A lidar looks out of a slot round the front of a delivery robot. This part closes the slot's top and hides what stands behind it. Sizes are from the robot's upright axis and the slot's floor.

The slot is 24 high. The body's radius here is 230, and a separate rear cover, 3 thick, takes over at the middle plane; the slot runs on 45 into it. The side covers begin at height 46. Above lies a steel floor with its underside at height 61 and four 4 mm holes, open from above: ±70, 168 ahead, and ±200, 30 ahead.

The lidar's head is 38 across and 35 high, 178 ahead. It scans 270 degrees, so only the 90 degree wedge behind it is hidden from it. Posts 16 across stand in that wedge at ±45, 64 ahead, and ±135, 125 behind. The part carries only itself. We build 2,000 a year, indoors.

Rim, ceiling, back wall and bosses all stand along one upright direction, so one ABS moulding without slides does the job.

The rim is a half ring 3 mm thick and 21 mm high, which leaves 1 mm under the side covers. The ceiling is also 3 mm thick and reaches back only as far as the scan does. A hole of 41 mm clears the lidar's head by 1.5 mm.

The back wall follows the edges of the hidden wedge, so it costs no view and covers posts and cables. Behind the lidar it is rounded with a 75 mm radius. It ends 0.3 mm above the slot's floor, so it never carries the cabin.

Four slender bosses reach up to the steel floor and take 3.5 mm thread-forming screws from above. They are also cored from below, so that thick plastic does not sink.

CAD program (CadQuery, mm):

```python
"""Collar. Heights are from the ground, with the slot's floor at 372; ahead is -Y."""

import math
import cadquery as cq

WALL = 3
SEAM = 0.5
LEAST_DRAFT = 0.6
WAIST_R = 230
SLOT_Z = 372
SLOT_TOP = 396
COLLAR_TOP = 417
LIDAR_Y = -178
LIDAR_HEAD_D = 38
FLOOR_Z = 433
COLLAR_BOSSES = [(s * x, y) for s in (-1, 1) for x, y in ((70, -168), (200, -30))]
UP, DOWN = (0, 0, 1), (0, 0, -1)
FAR = 400


def tan(degrees):
    return math.tan(math.radians(degrees))


def rod(at, way, d, length, draft):
    """A round rod from at along way; with draft it widens on its way."""
    return cq.Solid.makeCone(d / 2, d / 2 + length * tan(draft), length, at, way)


def pilot(at, way, depth):
    """The cored hole for a 3.5 thread-forming screw."""
    return rod(at, way, 2.9, depth, -LEAST_DRAFT)


def scan_shadow(back, z):
    """The wedge behind the lidar's 270 degree scan."""
    tip = LIDAR_Y + back * math.sqrt(2)
    r = 75 - back
    side = r / math.sqrt(2)
    return (
        cq.Workplane("XY", origin=(0, 0, z))
        .moveTo(-side, tip + side)
        .threePointArc((0, tip + r * (math.sqrt(2) - 1)), (side, tip + side))
        .lineTo(300, tip + 300)
        .lineTo(300, FAR)
        .lineTo(-300, FAR)
        .lineTo(-300, tip + 300)
        .close()
    )


def collar_wall():
    foot = SLOT_Z + 0.3
    lean = (SLOT_TOP + 1 - foot) * tan(LEAST_DRAFT)
    outer, inner = (
        cq.Solid.makeLoft([scan_shadow(b, z).val() for z, b in rows])
        for rows in (
            ((foot, lean), (SLOT_TOP + 1, 0)),
            ((foot - 1, 2.5 - lean), (SLOT_TOP + 2, 2.5)),
        )
    )
    return cq.Workplane(obj=outer).cut(inner)


inside = WAIST_R - WALL
profile = (
    cq.Sketch()
    .polygon([
        (inside - 6, SLOT_TOP),
        (WAIST_R - 0.4, SLOT_TOP),
        (WAIST_R, COLLAR_TOP),
        (inside, COLLAR_TOP),
        (inside - 0.4, SLOT_TOP + WALL),
        (inside - 6, SLOT_TOP + WALL),
        (inside - 6, SLOT_TOP),
    ])
)
for x, y, r in (
    (WAIST_R - 0.4, SLOT_TOP, 4),
    (WAIST_R, COLLAR_TOP, 1.5),
    (inside - 0.4, SLOT_TOP + WALL, 1),
):
    profile = profile.vertices(cq.selectors.NearestToPointSelector((x, y, 0))).fillet(r).reset()

collar = (
    cq.Workplane("XZ")
    .placeSketch(profile)
    .revolve(360, (0, 0, 0), (0, 1, 0))
    .cut(
        cq.Workplane("XY", origin=(0, -SEAM / 2, 0))
        .box(2 * FAR, FAR + SEAM / 2, 1100, centered=(True, False, False))
    )
)

deck = (
    cq.Workplane("XY", origin=(0, 0, SLOT_TOP))
    .box(2 * FAR, 2 * FAR, WALL, centered=(True, True, False))
    .cut(scan_shadow(6, SLOT_Z).extrude(COLLAR_TOP - SLOT_Z))
    .union(collar_wall())
    .intersect(cq.Workplane(obj=rod((0, 0, SLOT_Z), UP, 2 * inside - 3, 30, LEAST_DRAFT)))
)
collar = collar.union(deck)

for p in COLLAR_BOSSES:
    collar = collar.union(
        cq.Workplane(obj=rod((*p, FLOOR_Z), DOWN, 7.5, FLOOR_Z - SLOT_TOP - 1, LEAST_DRAFT))
    )
for p in COLLAR_BOSSES:
    collar = collar.cut(pilot((*p, FLOOR_Z), DOWN, 14))
    collar = collar.cut(rod((*p, SLOT_TOP), UP, 4.4, 20, -LEAST_DRAFT))

collar = collar.cut(
    cq.Workplane("XY", origin=(0, LIDAR_Y, SLOT_Z)).circle((LIDAR_HEAD_D + 3) / 2).extrude(40)
)

result = collar
```
